People and mooring lines come close to our blimp's two propellers, so each needs a guard round its tips: 24 a year.

The propeller is 406 mm in diameter. Datum is its middle plane and its axis. Three flat tabs, 120 degrees apart and 18 mm wide, stand ready to carry the guard. Their outer faces lie 217.8 mm from the axis, and each has a 3.4 mm hole 12 mm below the propeller's plane.

A hand that pushes inward with 20 N, midway between two tabs, must not bring the guard into the blades. The guard tilts with the propeller beside a soft gas-filled hull, so no edge or burr may be sharp. It sits at the end of a long shaft. Weight matters.

A thin hoop guards the tips with little weight and does not block the air. It is a strip of 5052-H32, 46 x 1.5 mm, laser-cut with its holes, rolled, and welded at the seam. Left square, its edges would be sharp, which the brief forbids, and powder coating alone would not mend that: it runs thin over a sharp edge and leaves burrs standing. So the long edges are rounded to a 0.5 mm radius, inside and out, which leaves 0.5 mm of flat between. Before coating, the strip and its holes are deburred, and the weld is dressed flush, with the rounding carried across it. It weighs about 0.25 kg.

The inner radius is 218 mm, where the corners of the 18 mm tabs touch it. That leaves 15 mm to the blades. The strip reaches 23 mm above and below the propeller's plane. Three 3.4 mm holes lie 11 mm from its lower edge, in line with the tabs.

For the push I take the 457 mm between two tabs as a straight strip with fixed ends: 20 x 457³ / (192 x 70,000 x 12.9) = 11 mm. That is inside the 15 mm gap. The curve should stiffen it, but the screwed ends are less than fixed, so a sample must be pushed.

The part in FreeCAD (millimetres):

```python
"""Guard ring. z = 0 is its lower edge, 23 mm below the propeller's middle plane."""

import math

import FreeCAD as App
import Part
from FreeCAD import Vector

M3_CLEAR = 3.4
MOUNT_W = 30
SPIDER_SCREW_Z = 22
SPIDER_CLOCKS = (30, 150, 270)
GUARD_R, GUARD_T, GUARD_H, GUARD_Z = 218, 1.5, 46, 26
EDGE_R = 0.5  # rounded before coating, which runs thin over a sharp edge


def polar(r, degrees):
    a = math.radians(degrees)
    return Vector(r * math.cos(a), r * math.sin(a), 0)


GUARD_SCREW_Z = MOUNT_W / 2 + SPIDER_SCREW_Z - GUARD_Z

guard = Part.makeCylinder(GUARD_R + GUARD_T, GUARD_H)
guard = guard.cut(Part.makeCylinder(GUARD_R, GUARD_H))
guard = guard.makeFillet(EDGE_R, [e for e in guard.Edges if isinstance(e.Curve, Part.Circle)])
for clock in SPIDER_CLOCKS:
    start = polar(GUARD_R - 3 * GUARD_T, clock) + Vector(0, 0, GUARD_SCREW_Z)
    guard = guard.cut(Part.makeCylinder(M3_CLEAR / 2, 6 * GUARD_T, start, polar(1, clock)))

result = guard
Part.show(result)
```
